- Job: guide two hydraulic hoses on the floor of a lift cart. They hang as an upright loop that rolls back and forth as the deck moves, and must not stray sideways.
- Hoses: 16 mm outside, side by side, 29 mm between centres.
- Datum: the screw of the clamp that ends the loop. The clamp is 53 wide, 30 long and 27 high, and stands in the part. Its M8 x 45 screw also passes the 4 mm steel floor, with a lock nut 9.2 high beneath.
- The loop rolls over the 280 mm in front of the datum. Behind it the hoses run on, so that end stays open.
- Beside the run: a 12 mm drain hole, centred 45 mm from the hoses' middle line and 138 mm in front of the datum, must stay open. On the other side a moving plate passes 80 mm from that line.
- Wet floor, some oil.
- 20 a year.

The part needs a floor and two low walls, which is a stock channel: 70 x 30 x 3 in S235, sawn to 330 mm and welded to the cart's floor. Folding would add a step and gain nothing.

Inside it is 64 wide. The clamp has 5.5 mm a side and the hose pair, 45 across, has 9.5. The outer wall stands 35 mm from the middle line, 4 mm short of the drain's edge.

The hoses leave the clamp with their tops 24.5 mm above the floor, so walls of 30 still hold them there. The channel runs 305 mm in front of the clamp screw, 25 past the loop's reach, and 25 behind it. Both ends are open.

One 9 mm hole takes the screw. Clamp, base and floor add up to 34 mm, which leaves 11 mm of the screw for the nut. Paint follows welding.

CAD program (CadQuery, mm):

```python
"""Hose trough. It lies along z about the middle of its length, its underside at y = 0 and y up.
The clamp's screw, the datum, is at z = 140, and the loop lies toward -z from it.
HOSE_CLAMP_Y and TROUGH_Y are the places of screw and trough along the cart."""

import cadquery as cq

CLEAR = {3: 3.4, 4: 4.5, 5: 5.5, 6: 6.6, 8: 9, 10: 11, 12: 13.5, 16: 17.5, 20: 22}  # clearance holes
HOSE_CLAMP_Y = -350
HOSE_SCREW = 8
TROUGH, TROUGH_L, TROUGH_Y = (70, 30, 3), 330, -210

width, height, wall = TROUGH

trough = (
    cq.Workplane("XY")
    .box(width, height, TROUGH_L, centered=(True, False, True))
    .cut(
        cq.Workplane("XY", origin=(0, wall, 0))
        .box(width - 2 * wall, height, TROUGH_L, centered=(True, False, True))
    )
)

TROUGH_HOLE = (0, wall, TROUGH_Y - HOSE_CLAMP_Y)

# XZ looks along -y, so the hole goes down from the trough's floor
trough = trough.cut(
    cq.Workplane("XZ", origin=TROUGH_HOLE).circle(CLEAR[HOSE_SCREW] / 2).extrude(wall)
)

result = trough
```
